- Lifts the load of a 5 t toe jack through 122 mm.
- Datum: its foot, resting on the cylinder's floor when lowered.
- Runs in a 50 mm bore with a 40 × 50 × 8 cup seal and a split guide ring 45 × 50 × 25, which should work in oil.
- Passes a 45 mm bush, 30 long, centred 223.5 mm up. The gland's inner face, 196.5 mm up, ends the lift.
- Its top, 252 mm up, sits 12 mm deep in a 45.1 mm saddle seat. An M6 screw tip reaches 6.5 mm into its side, 6 mm below the top, and must carry no thrust.
- Load: 49 kN along it. The load stands off-centre, so at full lift the bush bears an estimated 81 kN and the guide ring 51 kN sideways. Proof is 1.5 times all this.
- Outdoor dust and wet on the raised rod. 1,500 a year.

Bending governs. At the bush the rod carries 51 kN × 84.5 mm = 4.3 kNm, which is 484 MPa on a 45 mm section. With the thrust added it is 515, and about 770 in proof. 42CrMo4 as supplied, at about 30 HRC, has hardly any margin there, so the ram is hardened right through to 40 HRC. It is then ground and chromed against wear and rust.

The piston is 74.5 mm long, which stops the lift at 122 mm against the gland. Its length also keeps guide ring and bush 84.5 mm apart at full lift; a shorter piston would raise both side loads. The ring's groove is at the foot, below the cup seal, where there is always oil. The cup's groove has 1 mm of end play.

A relief behind the piston's shoulder lets the grinding wheel run out. The screw's hole is 7 mm wide and 8 deep, so the tip stands free.

The model, in CadQuery:

```python
"""Ram."""

from math import radians, tan
import cadquery as cq

HEIGHT = 295
STROKE = 122
POINT = tan(radians(31))  # height of a drill's point over its radius
FLOOR_Z = 36
GLAND_TOP = 274.5
GLAND_L = 49
GLAND_SKIRT = 7
ROD = 45
PISTON_D = 49.6
RAM_SEAT = 12
RING_Z = 4.5
RING_L = 25
CUP_D = 40
CUP_Z = 34.5
CUP_T = 8
BAR_T = 19.05
GLAND_Z = GLAND_TOP - GLAND_L
SADDLE_Z = HEIGHT - BAR_T
CYLINDER_L, RAM_L = GLAND_Z + GLAND_SKIRT - FLOOR_Z, SADDLE_Z + RAM_SEAT - FLOOR_Z
STOP_Z = CYLINDER_L - STROKE

HOLE_D, HOLE_DEPTH, HOLE_COUNTERSINK = 7, 8, 8

RAM = [(PISTON_D - 4, 0), (PISTON_D, 2), (PISTON_D, STOP_Z), (ROD - 0.06, STOP_Z), (ROD - 0.06, RAM_L - 2), (ROD - 2, RAM_L)]
RAM_GROOVES = [(ROD - 0.04, RING_Z - 0.1, RING_L + 0.2), (CUP_D, CUP_Z - 0.5, CUP_T + 1), (ROD - 0.6, STOP_Z, 3.15)]  # piston ring; cup, with 1 of end play; grinding relief

ram = (
    cq.Workplane("XZ")
    .polyline([(0, 0), *[(d / 2, z) for d, z in RAM], (0, RAM_L)])
    .close()
    .revolve(360, (0, 0, 0), (0, 1, 0))
)

for d, z, width in RAM_GROOVES:
    ram = ram.cut(cq.Workplane("XY", origin=(0, 0, z)).circle(PISTON_D).circle(d / 2).extrude(width))

tip = HOLE_DEPTH + HOLE_D / 2 * POINT
drill = (
    cq.Workplane("XZ", origin=(-ROD / 2, 0, RAM_L - RAM_SEAT / 2))
    .polyline([
        (0, 0),
        (0, HOLE_COUNTERSINK / 2),
        ((HOLE_COUNTERSINK - HOLE_D) / 2, HOLE_D / 2),
        (HOLE_DEPTH, HOLE_D / 2),
        (tip, 0.005),
        (tip, 0),
    ])
    .close()
    .revolve(360, (0, 0, 0), (1, 0, 0))
)

result = ram.cut(drill)
```
